- Sets the height and lean of a worm reducer, so that its output shaft slides freely through both the reducer's hollow shaft and a fixed bearing bore beside it.
- Two per machine, one under each side of the reducer: 300 a year.
- Below: a machined pad, 280 x 50 mm, with two M14 threads 200 mm apart on its centreline. The two pads lie 120 mm apart along the shaft, middle to middle.
- Above: the reducer's flat sole, 155 mm wide along the shaft and centred over the pads, with 16 mm holes above the threads.
- The gap is 2 mm nominally. It differs from reducer to reducer and is measured at assembly.
- Load: 2,040 N m of reaction torque, or 10.2 kN over 200 mm, and 34.5 x 53.5/113.5 = 16 kN from the shaft, besides the bolts' clamping.
- Indoors, with oil and grinding dust about.

The gap is known only once the reducer stands on its pads, so this is a piece to be ground, not a fixed spacer. I cut a strip of DC01 on the laser, thicker than needed, and grind it to the measured gap, 2 mm nominally.

One strip runs the pad's full 280 mm and serves both bolts, so a single grinding sets them to the same height. The two sides stay separate pieces: ground to different thicknesses, they tip the reducer along its shaft, which one common plate of even thickness could not do.

At 36 mm wide and centred on the threads, the strip reaches from 42 to 78 mm off the reducer's middle. It therefore supports the sole right out to its edge at 77.5 mm. The 16 mm holes match the reducer's and leave 10 mm of steel on either side.

It is oiled, not painted, because a coat of paint would alter the height just ground.

The model, in build123d:

```python
"""Reducer shim. Ground to suit its reducer, so that the output shaft slides freely through the hollow shaft and the fixed bearing bore beside it"""

from collections import namedtuple
from build123d import *

WormBox = namedtuple("WormBox", "a l foot top w wall along across hole bore hub hub_l flange face spigot circle thread first wheel worm")
BOX_130 = WormBox(130, 292, 147.5, 187.5, 155, 15.5, 200, 120, 16, 45, 70, 170, 246, 81, 180, 215, 12, 22.5, 104, 25.5)
REDUCER_PAD_L = 280
SHIM_W = 36
SHIM_T = 2
UNDER = (Align.CENTER, Align.CENTER, Align.MAX)


def drill(face, places, d, depth):
    """Holes into a face."""
    with Locations(*[Location(face) * Pos(*place) for place in places]):
        Cylinder(d / 2, depth, align=UNDER, mode=Mode.SUBTRACT)


FOOT_HOLES = [(s * BOX_130.along / 2, 0) for s in (-1, 1)]

with BuildPart() as shim:
    with BuildSketch():
        RectangleRounded(REDUCER_PAD_L, SHIM_W, 3)
    extrude(amount=-SHIM_T)
    drill(Plane.XY, FOOT_HOLES, BOX_130.hole, SHIM_T)

result = shim.part
```
